- Closes the open end of a round housing on a drone camera's pivot, and keeps rain off the motor screws and thin leads inside.
- Housing: 32 mm outside, 29 mm bore. Datum is its end face.
- Inside, a floor lies 2.3 mm below that face. Screw heads stand on it to 0.3 mm below the face, within 11.4 mm of the axis.
- Leads turn in the space between the heads, so it must stay open.
- No load but handling and wind.
- It has to come off for service without harm to the housing.
- It shows on the finished aircraft.
- 300 a year for the two pivots; a third housing with the same bore takes 150 more.

With no load to carry, the cap needs only to find its place and give a sealing bead something to hold. It is a disc 32 mm across, flush with the housing, and 1.4 mm thick. Its outer edge is rounded by 1 mm.

A ring on its underside centres it. The ring is 28.8 mm across, 0.1 mm clear of the bore all round, and 1.8 mm deep, so it stops 0.5 mm above the housing's floor. Its wall is 1 mm, which leaves 26.8 mm open inside for the screw heads and leads.

There are no screws or snaps. A bead of peelable sealant holds and seals it, and comes away for service.

I print it in PA12 powder, like painted covers of this size generally at a few hundred a year, then smooth and paint it. A mould would cost more than the caps.

The model, in build123d:

```python
"""Boss cap."""

from build123d import *

PLAY = 0.2  # between sintered pieces
BOSS_D = 32
BOSS_BORE = 29
BOSS_CAP_T = 1.4
Z = Vector(0, 0, 1)
CUT = Mode.SUBTRACT


def round_bar(places, d, length, way=Z, mode=Mode.ADD):
    """A boss, or with CUT a hole, from each place along a direction."""
    with Locations(*[Plane(origin=place, z_dir=way).location for place in places]):
        Cylinder(d / 2, length, align=(Align.CENTER, Align.CENTER, Align.MIN), mode=mode)


with BuildPart() as cap:
    round_bar([(0, 0, 0)], BOSS_D, BOSS_CAP_T)
    fillet(cap.edges().sort_by(Axis.Z)[-1], 1)
    round_bar([(0, 0, 0)], BOSS_BORE - PLAY, 1.8, -Z)
    round_bar([(0, 0, 0)], BOSS_BORE - 2.2, 1.8, -Z, CUT)

result = cap.part
```
